One frame on each side of a four-wheel-drive mower carries two wheel axles, inside a plastic tub. 6,000 a year, the same piece left and right. Datum: midway between the axles at axle height; (y, z) in the wall's plane, x from the mower's middle.

- Axles at y = ±78.75. On each: 12 x 28 x 8 bearings at x = 109 to 117 and 125 to 133; an 18 x 28 x 6 seal at 134.5 to 140.5.
- Tub wall: inner face at x = 113, leaning 1 degree; 35 mm holes for the axles; 2 mm sponge gasket.
- 4.2 x 16 screws from outside at (±127, -15.5), (±114, 23), (±61, 23), (±52, -9), (±14, -9). Their heads seat at x = 116.5; those of the last pair, which also holds the blade's guard comb, at x = 119.7.
- Motor plate at x = 84: M4 screws through (±97, 23) and (±127, 23), locating hole 6.9 mm at (±127, -15.5).
- Belt idler: M4 at (2.5, 14.5), seat at x = 109.2.
- The wheel leaves 38 mm across from x = 136.
- Bump: 253 N at x = 150.5. Wet outside.

The bump puts 253 x 37.5/16 = 593 N on the outer bearing, and its seat must hold its size for years. I mould the frame in PBT-GF30 for stiffness, then bore the seats in line to 27.92 mm, so the 28 mm bearings press in. Moulding alone wouldn't hold that fit.

PA6-GF30 is as stiff when dry, but the fit wouldn't last in it. That plastic grows by about 0.3% as it takes up moisture from ordinary air, so a seat bored dry would open by 28 x 0.003 = 0.08 mm, which is the whole press, and by more in the wet. PBT-GF30 takes up only about 0.4% of water even when soaked, a fifth of what PA6-GF30 draws from the air. Its seats then open by less than 0.02 mm, so moisture costs them at most a quarter of their press.

The housings are 34 mm across, with 3 mm of wall round the bearings. They pass through the tub's holes and end at x = 141, inside the wheel.

A plate about 2.4 mm thick joins them, with low ribs along both edges between the housings. Raised collars round every hole stop at 1.35 mm, so the screws clamp plastic on plastic and the gasket is always squeezed by a third. The bosses for the 4.2 mm screws are blind, so no water follows their threads. The M4 screws pass right through and have sealing washers.

Posts for the motor plate stand at both ends, though each frame uses one end only. That lets one mould serve left and right.

The model, in FreeCAD:

```python
"""Drive frame, moulded in PBT-GF30. With stock, the bearing seats are as moulded, before they are bored.

X runs along the tub's wall (the brief's y), Y up (its z), and Z outward from the mower's middle (its x).
"""

import math
import FreeCAD as App
import Part
from FreeCAD import Vector

BOTH = (1, -1)
DRAFT, PILOT_DRAFT = 1.0, 0.6
CORNER_R = 1.2
BIG_SCREW = (4.2, 16, 8.0, 3.5)
BIG_PILOT = 3.35
M4_CLEAR = 4.5
WHEELBASE = 157.5
AXLE_Y = WHEELBASE / 2
TUB_HALF_X = 116
TUB_WALL = 3
SIDE_PAD_X = 116.5
GASKET_GAP = 1.35
FRAME_BACK, FRAME_HALF_Y, FRAME_LOW, FRAME_HIGH = 109.2, 134, -22.5, 30
HOUSING_D = 34
HOUSING_FROM = 109
HOUSING_TO = 141
BEARING_D = 28
BEARING_WIDTH = 8
OUTER_BEARING = 125
FRAME_POSTS, FRAME_BOSSES, COMB_SCREW = [(97, 23), (127, 23), (127, -15.5)], [(114, 23), (61, 23), (52, -9)], (14, -9)  # four screws round each axle
FRAME_RELIEF_D, FRAME_RELIEF = 37.2, 0.4
FRAME_COLLAR_D, SCREW_COLLAR_D, SPIGOT_D, SEAT_D = 39.2, 7.6, 6.7, BEARING_D - 0.08  # seats of 6001 bearings, pressed
IDLER_Z = 14.5
IDLER_THROW = 2.5
GEARMOTOR_X = 81
PLATE_THICK = 3


def tan(degrees):
    return math.tan(math.radians(degrees))


def pegs(points, d, z0, z1, draft, on=App.Placement()):
    """Round bosses or holes: d across at z0, narrowing by the draft toward z1."""
    length = abs(z1 - z0)
    cones = [Part.makeCone(d / 2, d / 2 - length * tan(draft), length, Vector(x, y, z0), Vector(0, 0, z1 - z0)) for x, y in points]
    return [cone.transformed(on.toMatrix()) for cone in cones]


def pilots(points, d, z0, z1):
    """Drafted holes for thread-forming screws, of size d at 5 from the mouth."""
    return pegs(points, d + 10 * tan(PILOT_DRAFT), z0, z1, PILOT_DRAFT)


def turned(profile):
    """Revolves an outline of (radius, z) about Z."""
    corners = [Vector(x, 0, z) for x, z in profile]
    return Part.Face(Part.makePolygon(corners + corners[:1])).revolve(Vector(0, 0, 0), Vector(0, 0, 1), 360)


def blend_roots(body, points, d, radius):
    """Rounds the seams round the roots of the pegs of size d at the points."""
    roots = [e for e in body.Edges if abs(e.Length - math.pi * d) < 0.5
             and any(math.hypot(e.CenterOfMass.x - x, e.CenterOfMass.y - y) < 0.1 for x, y in points)]
    return body.makeFillet(radius, roots)


def plate(width, length, radius, x=0.0, y=0.0, z=0.0):
    """A rectangular wire, with round corners if it has a radius."""
    u, v = width / 2 - radius, length / 2 - radius
    centres = [Vector(x + i * u, y + j * v, z) for i, j in ((1, 1), (-1, 1), (-1, -1), (1, -1))]
    if not radius:
        return Part.makePolygon(centres + centres[:1])
    arcs = [Part.makeCircle(radius, at, Vector(0, 0, 1), 90 * k, 90 * k + 90) for k, at in enumerate(centres)]
    edges = []
    for k, arc in enumerate(arcs):
        edges += [Part.makeLine(arcs[k - 1].Vertexes[-1].Point, arc.Vertexes[0].Point), arc]
    return Part.Wire(edges)


def block(x, y, width, length, z0, z1, draft=DRAFT, radius=0.0):
    """A drafted block: width by length at z0, narrowing toward z1."""
    inset = abs(z1 - z0) * tan(draft)
    end = plate(width - 2 * inset, length - 2 * inset, radius - inset if radius else 0.0, x, y, z1)
    return Part.makeLoft([plate(width, length, radius, x, y, z0), end], True, True)


PLATE_SCREWS, IDLER_SCREW = FRAME_POSTS[:2], (IDLER_THROW, IDLER_Z)
FRAME_SCREWS, COMB_SCREWS, POST_HOLES = ([(e * y, z) for y, z in points for e in BOTH] for points in (FRAME_POSTS[2:] + FRAME_BOSSES, [COMB_SCREW], PLATE_SCREWS))
FRAME_COLLARS = [*FRAME_SCREWS, *COMB_SCREWS, *POST_HOLES, IDLER_SCREW]
WALL_PLANE = App.Placement(Vector(0, 0, TUB_HALF_X - TUB_WALL), App.Rotation(Vector(1, 0, 0), DRAFT))
GASKET_PLANE = WALL_PLANE * App.Placement(Vector(0, 0, -GASKET_GAP), App.Rotation())
AXLES = [(e * AXLE_Y, 0) for e in BOTH]
POST_END = GEARMOTOR_X + PLATE_THICK
stock = 0.0

r, seat = HOUSING_D / 2, SEAT_D / 2
spigots, bosses = FRAME_SCREWS[:2], FRAME_SCREWS[2:] + COMB_SCREWS

frame = block(0, (FRAME_LOW + FRAME_HIGH) / 2, 2 * FRAME_HALF_Y, FRAME_HIGH - FRAME_LOW, TUB_HALF_X - 1, FRAME_BACK, DRAFT, 5)
frame = frame.cut(Part.makeBox(300, 100, 10, Vector(-150, -50, 0)).transformed(GASKET_PLANE.toMatrix()))
frame = frame.fuse(pegs(AXLES, FRAME_COLLAR_D, -0.1, GASKET_GAP, 3, GASKET_PLANE))
frame = frame.cut(pegs(AXLES, FRAME_RELIEF_D, GASKET_GAP, GASKET_GAP - FRAME_RELIEF, 30, GASKET_PLANE))  # sinks the housing's round root clear of the tub's wall
frame = frame.fuse(pegs(FRAME_COLLARS, SCREW_COLLAR_D, -0.1, GASKET_GAP, 3, GASKET_PLANE))
frame = frame.fuse([block(0, z, 2 * (AXLE_Y - 27), 2.2, FRAME_BACK + 1, FRAME_BACK - 1.4) for z in (FRAME_LOW + 1.6, FRAME_HIGH - 1.6)])
frame = frame.fuse(pegs(AXLES, HOUSING_D + 0.1, FRAME_BACK + 1, HOUSING_TO, 0.55)).removeSplitter()
frame = blend_roots(frame, AXLES, HOUSING_D + 0.1, CORNER_R)
frame = frame.fuse(pegs(AXLES, HOUSING_D, FRAME_BACK + 1, HOUSING_FROM, 3))
frame = frame.fuse(pegs(POST_HOLES + spigots, 9.2, FRAME_BACK + 1, POST_END, 0.6)).removeSplitter()
frame = blend_roots(frame, POST_HOLES + spigots, 9.2, CORNER_R)
frame = frame.fuse(pegs(spigots, SPIGOT_D, POST_END, GEARMOTOR_X + 0.2, DRAFT))  # locates the motor plate
frame = frame.cut(pegs(spigots, BIG_PILOT, GEARMOTOR_X, GEARMOTOR_X + 16, PILOT_DRAFT))
frame = frame.fuse(pegs(bosses, 9, FRAME_BACK + 1, FRAME_BACK - 11.5, DRAFT)).removeSplitter()  # blind, so that no water follows the threads
frame = blend_roots(frame, bosses, 9, CORNER_R)
frame = frame.cut(pilots(spigots + bosses, BIG_PILOT, TUB_HALF_X - 1, SIDE_PAD_X - BIG_SCREW[1] - 0.8))
frame = frame.cut(pegs([*POST_HOLES, IDLER_SCREW], M4_CLEAR + 0.6, POST_END, TUB_HALF_X - 1, PILOT_DRAFT))

inner = HOUSING_FROM + BEARING_WIDTH
mouth, lead = seat - stock / 2, 0.5 + stock / 2
bore = turned([(0, HOUSING_FROM), (seat + 0.5, HOUSING_FROM), (mouth, HOUSING_FROM + lead), (seat - stock, inner), (r - 4.4, inner), (r - 4.3, OUTER_BEARING), (seat - stock, OUTER_BEARING),
               (mouth, HOUSING_TO - lead), (seat + 0.5, HOUSING_TO), (0, HOUSING_TO)])
frame = frame.cut([bore.translated(Vector(x, y, 0)) for x, y in AXLES])

result = frame.removeSplitter()
Part.show(result)
```
